Design the insulating body of a drive's SATA plug, with 22 contacts and two 0.5 mm header pins, to be reflow-soldered to the board.

Datum: x back from the drive's plug end, y from its centre line, z in from its mounting face.

- Tongues (SFF-8323): y = 3.98 to 14.39 and 16.80 to 37.37, 1.23 thick, mid-plane z = 3.5. Contacts at 1.27 pitch from y = 4.80 (S1) and 18.75 (P1), 0.84 wide and 0.25 thick, flush in the tongues' faces toward the mounting face. S1, S4, S7, P3 to P7, P10, P12 and P13 mate first: their tips are at x = 0.6, the others' at x = 1.1.
- Backplane guides: 41.2 across, centred on y = 20.7; their posts must never bottom.
- Header pins: y = -19.3 and -17.3, z = 6.5.
- Board: z = 1.1 to 2.1, with its edge behind the plug at x = 7.3; tongues of it reach x = 0.7, with edges at y = -26.8, -9.7, -2.3 and 43.8. Paste is 0.15 thick.
- Base bosses with M2 holes: (13.6, -32) and (3.5, 47.3), tops at z = 3.3.
- Room: to z = 7.0, and 9.0 at the header.

Plugging must not load the solder alone. 5 million a year.

Reflow and thin tongues call for a stiff plastic that stands the heat: PPS with 40% glass. It is moulded round the metal, which fixes all 24 pieces in one shot.

The mouth is 4.9 mm deep, with the two tongues and their keys on its floor. Tips are chamfered 0.3 mm. Guide slots run through the back wall, so posts cannot bottom, and a funnel at the front leads them in. Windows in the mouth's wall, facing the tongues' backs, take a cable's latches.

Two ears, 1.2 mm thick, fill the space between base bosses and board. Two screws pass through board and ears, so plugging forces go into the base.

Three lips reach 0.4 mm over the board's edges. Their groove is 1.35 mm high for a 1.0 mm board, so the plug slides on raised by 0.2 mm, clear of the paste, and is then set down. Each lip has a lead-in. Slides form the mouth, the header's well and the grooves.

The part in CadQuery (millimetres):

```python
"""Plug housing.

The origin is at the drive's middle, on its cover; x runs toward the plug end and z toward the mounting face.
So the brief's x is 73.5 - x and its z is 26.1 - z; y is the same.
"""

import cadquery as cq


def both_sides(points):
    """An outline that is symmetric about x, from its +y half."""
    return points + [(x, -y) for x, y in reversed(points)]


LENGTH, WIDTH, HEIGHT = 147, 101.6, 26.1
END, SIDE = LENGTH / 2, WIDTH / 2
SCREW_HOLE = 2.3
BOARD_Z = 24
BOARD_T = 1
PLUG_SCREWS = [(59.9, -32), (70, 47.3)]
PLUG_BACK, PLUG_FLOOR_X, PLUG_FRONT, PLUG_Z, PLUG_TOP, EAR_Z, HEADER_Z = 66.5, 68.4, 73.3, 19.5, 26, 22.8, 17.5
TONGUE_Z, TONGUE_T, KEY_W, KEY_H = HEIGHT - 3.5, 1.23, 1.15, 2.4
POWER_Y, POWER_W, DATA_W, TONGUE_GAP = SIDE - 13.43, 20.57, 10.41, 2.41
DATA_Y = POWER_Y - POWER_W - TONGUE_GAP
TONGUES = [(POWER_Y - POWER_W, POWER_Y, POWER_Y - POWER_W), (DATA_Y - DATA_W, DATA_Y, DATA_Y - KEY_W)]  # from, to, key
MOUTH_Y, MOUTH_W, MOUTH_Z = (POWER_Y + DATA_Y - DATA_W) / 2, 39.4, PLUG_Z + 0.9
GUIDE_SPAN, GUIDE_W, GUIDE_FLARE, TONGUE_CHAMFER = 41.2, 2.2, 0.7, 0.3
LIPS_Y, LIP_W, LIP_END, LIP_Z = (-26.5, -2, 43.5), 0.7, 71.2, BOARD_Z + BOARD_T + 0.35
LIP_LEAD = (0.8, 0.25)
LATCH_WINDOW, DETENT_DEPTH = (2.4, 7), 0.2
CONTACTS = {**{f"S{k + 1}": 4.8 + 1.27 * k for k in range(7)}, **{f"P{k + 1}": 18.75 + 1.27 * k for k in range(15)}}
FIRST_MATE = ("S1", "S4", "S7", "P3", "P4", "P5", "P6", "P7", "P10", "P12", "P13")
TIP_L, TIP_W = 0.6, 0.4
CONTACT_W, CONTACT_T, JOG_X = 0.84, 0.25, 66.2
CONTACT_Z = TONGUE_Z + TONGUE_T / 2 - CONTACT_T
LONG_TIP, SHORT_TIP = 72.9, 72.4
HEADER_PINS_Y, HEADER_PIN_Z, HEADER_PIN_T, HEADER_TAIL_X = (-19.3, -17.3), 19.6, 0.5, 64.4


def block(x0, x1, y0, y1, z0, z1):
    return cq.Workplane(origin=(x0, y0, z0)).box(x1 - x0, y1 - y0, z1 - z0, centered=False)


def make_contact(tip):
    """A blade on the tongue, as far back as its jog behind the housing."""
    points = both_sides([(JOG_X, CONTACT_W / 2), (tip - TIP_L, CONTACT_W / 2), (tip, TIP_W / 2)])
    return cq.Workplane(origin=(0, 0, CONTACT_Z)).polyline(points).close().extrude(CONTACT_T)


def make_header_pin():
    t, z, x = HEADER_PIN_T, HEADER_PIN_Z - HEADER_PIN_T / 2, PLUG_BACK + 0.7
    return (
        cq.Workplane("XZ")
        .polyline([(x, z), (73, z), (73, z + t), (x + t, z + t), (x + t, BOARD_Z), (HEADER_TAIL_X, BOARD_Z), (HEADER_TAIL_X, BOARD_Z - t), (x, BOARD_Z - t)])
        .close()
        .extrude(t / 2, both=True)
        .edges("|Y")
        .fillet(0.2)
    )


def guide_funnel():
    """The flared lead-in at the front of the mouth and the guide slots."""
    sections = []
    for depth, flare in ((0, GUIDE_FLARE), (1.5 * GUIDE_FLARE, 0)):
        x = PLUG_FRONT - depth
        y0, y1 = MOUTH_Y - GUIDE_SPAN / 2 - flare, MOUTH_Y + GUIDE_SPAN / 2 + flare
        z0, z1 = MOUTH_Z - flare / 2, BOARD_Z + flare
        sections.append(cq.Wire.makePolygon([cq.Vector(x, y0, z0), cq.Vector(x, y1, z0), cq.Vector(x, y1, z1), cq.Vector(x, y0, z1)], close=True))
    return cq.Workplane(obj=cq.Solid.makeLoft(sections))


def plug_body():
    """The housing, before the contacts take their room."""
    tongue_z = TONGUE_Z - TONGUE_T / 2
    plug = (
        block(PLUG_BACK, PLUG_FRONT, -2, 43.5, PLUG_Z, PLUG_TOP)
        .union(block(PLUG_BACK, PLUG_FRONT, -10, -2, PLUG_Z, BOARD_Z))
        .union(block(PLUG_BACK, PLUG_FRONT, -26.5, -10, EAR_Z, PLUG_TOP))
    )
    header = (
        cq.Workplane(origin=((PLUG_BACK + PLUG_FRONT) / 2, (-26.5 - 10) / 2, EAR_Z))
        .rect(PLUG_FRONT - PLUG_BACK, 26.5 - 10)
        .extrude(HEADER_Z - EAR_Z, taper=0.5)
    )
    ear = (
        cq.Workplane(origin=(0, 0, EAR_Z))
        .polyline([(57.2, -34.6), (63, -34.6), (64.2, -33.4), (PLUG_FRONT, -33.4), (PLUG_FRONT, -26.5), (PLUG_BACK, -26.5), (63.6, -29.4), (57.2, -29.4)])
        .close()
        .extrude(BOARD_Z - EAR_Z)
    )
    plug = plug.union(header).union(ear).union(block(PLUG_BACK, PLUG_FRONT, 43.5, 50, EAR_Z, BOARD_Z))
    plug = plug.cut(cq.Workplane(origin=(0, 0, EAR_Z)).pushPoints(PLUG_SCREWS).circle(SCREW_HOLE / 2).extrude(BOARD_Z - EAR_Z))
    # Lips that hook over the board's edge, each with a lead-in
    lip = (
        cq.Workplane("XZ")
        .polyline([(PLUG_BACK, LIP_Z + LIP_LEAD[1]), (PLUG_BACK + LIP_LEAD[0], LIP_Z), (LIP_END, LIP_Z), (LIP_END, PLUG_TOP), (PLUG_BACK, PLUG_TOP)])
        .close()
        .extrude(LIP_W, both=True)
    )
    for y in LIPS_Y:
        plug = plug.union(lip.translate((0, y, 0)))
    # Mouth, guide slots with their funnel, and the header's well
    plug = plug.cut(block(PLUG_FLOOR_X, END, MOUTH_Y - MOUTH_W / 2, MOUTH_Y + MOUTH_W / 2, MOUTH_Z, PLUG_TOP))
    # Blind-mate guides: they run right through, so that a backplane's posts never bottom
    for y in (MOUTH_Y - GUIDE_SPAN / 2, MOUTH_Y + GUIDE_SPAN / 2 - GUIDE_W):
        plug = plug.cut(block(PLUG_BACK, END, y, y + GUIDE_W, MOUTH_Z, BOARD_Z))
    plug = plug.cut(guide_funnel())
    well = (
        cq.Workplane("YZ", origin=(PLUG_FRONT, (-25.3 - 13.2) / 2, (HEADER_Z + PLUG_TOP) / 2))
        .rect(25.3 - 13.2, PLUG_TOP - HEADER_Z - 2)
        .extrude(PLUG_FLOOR_X - PLUG_FRONT, taper=0.5)
    )
    plug = plug.cut(well)
    # Tongues with their keys and chamfered tips
    for y0, y1, key in TONGUES:
        tongue = (
            block(PLUG_FLOOR_X, PLUG_FRONT, y0, y1, tongue_z, tongue_z + TONGUE_T)
            .union(block(PLUG_FLOOR_X, PLUG_FRONT, key, key + KEY_W, tongue_z, tongue_z + KEY_H))
            .faces(">X")
            .edges()
            .chamfer(TONGUE_CHAMFER)
        )
        plug = plug.union(tongue)
    # Under each tongue a cable's latch catches in the wall, and its detent in the tongue's back
    length, width = LATCH_WINDOW
    for y0, y1, _ in TONGUES:
        y = (y0 + y1) / 2
        plug = plug.cut(block(PLUG_FLOOR_X, PLUG_FLOOR_X + length, y - width / 2, y + width / 2, PLUG_Z, tongue_z + DETENT_DEPTH))
    return plug


housing = plug_body()
long, short, pin = make_contact(LONG_TIP), make_contact(SHORT_TIP), make_header_pin()
for name, y in CONTACTS.items():
    housing = housing.cut((long if name in FIRST_MATE else short).translate((0, y, 0)))
for y in HEADER_PINS_Y:
    housing = housing.cut(pin.translate((0, y, 0)))

result = housing
```
